Background: the front cover of a beach robot carries a heavy camera. When shut, it rests on two rubber buffers above a steel mast. This part holds the buffers, and the upper ends of two strips that carry an electronics shelf.

Requirements, from the mast's centre line and the rear end of its top edges:

- The mast is two upright 5 mm steel plates, 30 mm apart inside, with level top edges 34 mm long.
- Cover underside: 25 mm above those edges. Buffers are 20 mm high and should be squeezed by 1 mm.
- Buffers: 25 mm across, M6 stud 10 mm long, 70 mm to each side and 12 mm forward. Up to 200 N each over bumps.
- Strips: 14 mm wide, one M5 screw each, 38 mm to each side and 30 mm forward.
- 30 a year, in salt air.

The heights settle the thickness. 25 mm of room, less a 20 mm buffer squeezed by 1, leaves 6 mm. That also gives an M6 stud six full turns, so the threads are tapped straight into the plate and no nuts are needed underneath.

It is a laser-cut rectangle of S235, 42 × 172 mm, welded onto the mast's two edges. The 172 mm length carries the whole foot of each buffer, with 3.5 mm to spare at the ends. A buffer stands 50 mm outside the mast, so 200 N makes 10 N m. On a section 42 × 6 that is 40 MPa.

The two M5 threads for the strips lie nearer the front edge, so the strips can drop forward past the mast. Corners are rounded to 6 mm, because hands work here with the cover open. Threads are tapped after welding.

The part in build123d (millimetres):

```python
"""Mast plate. X points forward, with the rear end of the mast's top edges at X = 304; Y = 0 is the mast's centre line, and Z = 0 lies on those edges."""

from functools import cache
from build123d import *

TAPPED_T = 6  # thickness, tapped M6 and M5
BUFFER_AT = (316, 70)
MAST_X = (300, 342)
MAST_PLATE = 172
HANGER_X = 334
HANGER_Y = 38


def circles(d, centres):
    """Holes in the sketch being drawn."""
    with Locations(*centres):
        Circle(d / 2, mode=Mode.SUBTRACT)


def both_ends(*points):
    """These points (x, y), and their images across the centre line y = 0."""
    return [*points, *[(p[0], -p[1], *p[2:]) for p in points[::-1]]]


@cache
def make_mast_plate():  # carries the buffers that the shut cover rests on, and the shelf's hangers
    with BuildPart() as plate:
        with BuildSketch():
            with Locations((sum(MAST_X) / 2, 0)):
                RectangleRounded(MAST_X[1] - MAST_X[0], MAST_PLATE, 6)
            circles(6, both_ends(BUFFER_AT))
            circles(5, both_ends((HANGER_X, HANGER_Y)))
        extrude(amount=TAPPED_T)
    return plate.part


result = make_mast_plate()
```
